A lathe's saddle slides on a ground vee along the front of the bed. Chips that get under it would score the vee, so each end of the saddle needs a wiper there.

Heights are from the flat at the vee's foot, widths from its middle.
- The vee is 19 mm wide at its foot and 8 mm high, with 45° flanks and a flat crest 3 mm wide.
- The saddle's end face rises to 18.5 mm, where a 1 mm chamfer begins. Its own groove leaves a gap of 1.5 mm over the crest, which must be closed.
- Two M3 screws enter the end face at 12.5 mm height, 7 mm to each side.
- A 1 mm steel plate lies over the wiper and presses it on. The plate's lower edge lies 1.5 mm above the vee's outline.
- The wiper meets steel chips, way oil and cutting oil, and must not scratch the ground surface.
- Two per lathe, 3,000 a year.

Rubber touches the ground vee without scratching it, and nitrile rubber stands up to way oil and cutting oil. The wiper is a flat piece, so it is die-cut from 2 mm sheet.

Its notch has the vee's outline, but cut 0.5 mm lower: 18 mm at the foot, 7.5 mm high and still 3 mm at the crest. A notch of exactly the vee's outline would only just meet both flanks and the crest, and nothing would press it on them. Die-cut rubber can be some 0.25 mm out and the screw holes leave 0.2 mm of play, so a gap of up to 0.45 mm could stay open over the crest, and fine chips would get in. The 0.5 mm is more than that gap. Pressed down on the vee while its screws are tightened, the rubber bears on flanks and crest and closes the opening.

The steel plate backs the rubber to within 1.5 mm of the vee. Only that short lip is free to bend, so it stays stiff enough to push chips along.

The piece is 26 mm wide, which leaves legs of 4 mm outside the notch, so the rubber follows the flanks right down to their feet. At 17 mm high it stays within the saddle's end face. Two 3.4 mm holes take the M3 screws.

The model, in CadQuery:

```python
"""Vee wiper."""

import cadquery as cq

CLEARANCE = {3: 3.4, 4: 4.5, 5: 5.5, 6: 6.6, 8: 9, 10: 11}
FRONT_VEE = (-58, 19, 8)
WIPER_T = 2
WIPER_PRESS = 0.5  # the notch lies so much lower than the vee, which presses the rubber on it
WIPER_SCREWS = [(x, 12.5) for x in (-7, 7)]


def vee(middle, width, height, z=0):
    return [(middle - width / 2, z), (middle - width / 2 + height, z + height), (middle + width / 2 - height, z + height), (middle + width / 2, z)]


notch = cq.Workplane("XY").polyline(vee(0, *FRONT_VEE[1:], -WIPER_PRESS)).close().extrude(WIPER_T)

result = (
    cq.Workplane("XY")
    .box(26, 17, WIPER_T, centered=(True, False, False))
    .edges("|Z and >Y")
    .fillet(2)
    .cut(notch)
    .faces(">Z")
    .workplane(origin=(0, 0, 0))
    .pushPoints(WIPER_SCREWS)
    .hole(CLEARANCE[3])
)
```
